In an emergency, a key pushes a bar at the back of a robot's cabinet, and this part carries the push to a small plate at the front that stands four doors ajar. Bar and plate face each other 413 mm apart and are fastened to it with M3, it slides 20 mm through 6.5 mm guide holes in the front and back sheets, and its axis may come no nearer than 3.5 mm to a partition beside it and 4 mm to a deck above it. The doors resist with 10 N each, centred 7.4 mm off the axis; 200 are needed a year.

A long thin part under 40 N could buckle, so that comes first. A 6 mm aluminium rod, 413 mm long and taken as free to tilt at its ends, buckles at π² × 69,000 × 63.6 / 413² = 254 N, six times the load.

The push lies 7.4 mm off the axis and bends the rod with 0.3 N m. At the tapped end that is 15 MPa, which 6061 hardly notices.

A thinner rod would still not buckle, but an M3 thread needs metal round it: 6 mm leaves 1.5 mm of wall, 5 mm only 1. The same 6 mm slides with 0.25 mm all round in its guide holes and clears partition and deck.

The rod is turned from bar: cut to length, both ends faced, chamfered and tapped M3, 10 deep. The ends are alike, so it goes in either way round.

The part in CadQuery (millimetres):

```python
"""Ejector rod."""

import cadquery as cq

SLIDE_REAR = 188
EJECTOR_D = 6
EJECTOR_THREAD = (3, 10)
EJECTOR_Y = -225


def turned(profile):
    """A solid of revolution about z from (radius, z) corners."""
    return cq.Workplane("XZ").polyline(profile).close().revolve(360, (0, 0), (0, 1))


TAP_DRILL = {3: 2.5, 4: 3.3, 5: 4.2, 6: 5, 8: 6.8}


def tapped_end(size, depth):
    """Corners of a blind tapped hole from z = 0 upward: thread, run-out and the drill's point."""
    core = TAP_DRILL[size] / 2
    return [(0, depth + 4 + 0.6 * core), (core, depth + 4), (core, depth), (size / 2, depth), (size / 2, 0)]


def spacer(d, length, size, depth):
    """A round post, tapped at both ends."""
    hole = tapped_end(size, depth)
    half = [*hole, (d / 2 - 0.5, 0), (d / 2, 0.5)]
    return turned([*half, *[(r, length - z) for r, z in half[::-1]]])


EJECTOR_L = SLIDE_REAR - EJECTOR_Y


def make_ejector_rod():
    return spacer(EJECTOR_D, EJECTOR_L, *EJECTOR_THREAD)


result = make_ejector_rod()
```
